- A lamp tower stands on four of these, in an open gap above a robot's base. A lidar in the middle of the gap looks out between them.
- Position: radius 190 mm from the lidar's axis, upright.
- Ends: flat plates 68 mm apart. An M8 screw comes through each on the post's axis and reaches up to 11.5 mm into the gap. The plates' holes are up to 9 mm wide.
- Load: 290 N up or down when someone pushes the tower, plus 42 N of its weight.
- No post may hide more than 6° of the lidar's view.
- In plain sight, wiped with disinfectant every day.
- Needed: 400 a year.

The lidar limits the width and the screws ask for it. At 18 mm across, a post hides 2 × asin(9/190) = 5.4° of the view. Inside its 0.5 mm chamfer it still has a ring from 9 to 17 mm on which the plate rests, 163 mm². With 332 N on it that is 2 MPa, so strength does not decide.

Each end has an M8 thread 16 mm long in a hole drilled 20 mm deep. No screw reaches further in than 11.5 mm, so none can bottom. The two holes leave about 24 mm of solid bar between them, so neither screw can meet the other.

I turn it from stainless steel 303, which cuts freely and needs no coating that daily wiping could wear off. One end is faced and tapped, then the other, to a length of 68 mm. All four must be equally long, or the tower leans. Passivating finishes it.

CAD program (CadQuery, mm):

```python
"""Post."""

import cadquery as cq

CORE = {3: 2.5, 4: 3.3, 5: 4.2, 6: 5, 8: 6.8}  # tap drills
DECK_Z = 388
POST_D = 18
POST_TAP = (8, 16, 20)
TOWER_Z = 456


def blind_hole(d, thread, drilled):
    """Tapped holes: the thread, and under it the tap drill with its point."""
    return (
        cq.Workplane("XZ")
        .polyline(
            [
                (0, 0),
                (d / 2, 0),
                (d / 2, -thread),
                (CORE[d] / 2, -thread),
                (CORE[d] / 2, -drilled),
                (0, -drilled - 0.3 * CORE[d]),
            ]
        )
        .close()
        .revolve(360, (0, 0), (0, 1))
    )


length = TOWER_Z - DECK_Z
tapped = blind_hole(*POST_TAP)

result = (
    cq.Workplane("XY")
    .circle(POST_D / 2)
    .extrude(length)
    .edges("%CIRCLE")
    .chamfer(0.5)
    .cut(tapped.rotate((0, 0, 0), (1, 0, 0), 180))
    .cut(tapped.translate((0, 0, length)))
)
```
